This pinion takes the drive from a servo motor to the large gear that turns a robot's column. Distances run outward from the end face of the motor's shaft.

- Motor shaft: 45 mm outside, with a bore of 24 mm, 42 deep, and a keyway 8 wide to DIN 6885-1.
- Mating gear: 105 teeth, module 2.5, 20° pressure angle. It is 20 wide, from 28 to 48 mm, with its axis 157.5 mm away. The ratio is 5 to 1.
- Motor and pinion go in together through a 66 mm hole.
- Another gear turns from 62 mm onward.
- Torque up to 45 N m in both directions, at 3,000 rpm, in oil.
- 300 a year.

A ratio of 5 against 105 teeth gives 21 teeth, and 157.5 mm centres confirm module 2.5. The tip circle is 57.5 mm, so the pinion passes the 66 mm hole with 4 mm all round.

The teeth run from 25 to 50 mm and overhang the mating gear by 3 and 2 mm, so small errors in height cost no contact. At 45 N m the tooth force is 1.7 kN, or about 100 MPa at the root. Wear at 3,000 rpm matters more, so the steel is 16MnCr5, case-hardened on the teeth.

The piece is turned from bar and hobbed. Its neck is 35 mm, well under the 46 mm root circle, which lets the hob run out. The neck's shoulder rests on the motor shaft's end.

The seat is ground to 23.97 mm, 40 long: 0.03 mm of play for retaining compound, and 2 mm spare at the bottom. An 8 × 7 × 32 key carries 45 N m with about 50 MPa on its flank.

The part in CadQuery (millimetres):

```python
"""A1 pinion."""

import math
import cadquery as cq

LARGE_KEY = (8, 7, 32, 4)
LEAD = 0.5
BOND = 0.03  # play of a keyed shaft that slides into a bought unit with retaining compound
MOTOR_SOCKET = 24
MOTOR_SOCKET_DEPTH = 42
A1_PINION_TEETH = 21
A1_MODULE = 2.5


def polar(radius, angle):
    return radius * math.cos(math.radians(angle)), radius * math.sin(math.radians(angle))


def spun(profile):
    """A body of revolution about z, through corners (radius, z)."""
    return cq.Workplane("XZ").polyline(profile).close().revolve(360, (0, 0), (0, 1))


def keyway(d, z, key):
    """A keyway toward +x in a shaft along z."""
    wide, _, long, deep = key
    plane = cq.Plane(origin=(d / 2 - deep, 0, z), xDir=(0, 0, 1), normal=(1, 0, 0))
    return cq.Workplane(plane).slot2D(long, wide).extrude(deep + 1)


def gear(teeth, module, z0, z1, backlash=0.12):
    """Involute teeth of 20 degrees, with a tooth on +x."""
    pitch = teeth * module / 2
    base, tip, root = pitch * math.cos(math.radians(20)), pitch + module, pitch - 1.25 * module

    def involute(r):
        a = math.acos(min(base / r, 1))
        return math.degrees(math.tan(a) - a)

    def half(r):
        return 90 / teeth - math.degrees(backlash / 2 / pitch) + involute(pitch) - involute(r)

    middle = (base + tip) / 2
    sketch = cq.Workplane("XY", origin=(0, 0, z0)).moveTo(*polar(root, -half(base)))
    for k in range(teeth):
        at = 360 * k / teeth
        if k:
            sketch = sketch.lineTo(*polar(root, at - half(base)))
        sketch = (
            sketch.lineTo(*polar(base, at - half(base)))
            .threePointArc(polar(middle, at - half(middle)), polar(tip, at - half(tip)))
            .threePointArc(polar(tip, at), polar(tip, at + half(tip)))
            .threePointArc(polar(middle, at + half(middle)), polar(base, at + half(base)))
            .lineTo(*polar(root, at + half(base)))
        )
    return sketch.close().extrude(z1 - z0)


def pinion(reach, teeth, module, wide):
    """Keyed and bonded into a main motor's hollow shaft."""
    start, shoulder = 2 - MOTOR_SOCKET_DEPTH, reach - wide
    shank, neck = (MOTOR_SOCKET - BOND) / 2, 35 / 2
    shaft = spun([
        (0, start),
        (shank - LEAD, start),
        (shank, start + LEAD),
        (shank, 0),
        (neck - LEAD, 0),
        (neck, LEAD),
        (neck, shoulder),
        (0, shoulder),
    ])

    # two 45 degree cones that chamfer the tips of the teeth at both ends
    edge = module * (teeth + 2) / 2 - LEAD
    cones = spun([(0, shoulder), (edge, shoulder), (edge + wide / 2, shoulder + wide / 2), (edge, reach), (0, reach)])
    head = gear(teeth, module, shoulder, reach).intersect(cones)

    return shaft.cut(keyway(MOTOR_SOCKET, PINION_KEY_AT, LARGE_KEY)).union(head)


PINION_KEY_AT = -20

result = pinion(50, A1_PINION_TEETH, A1_MODULE, 25)
```
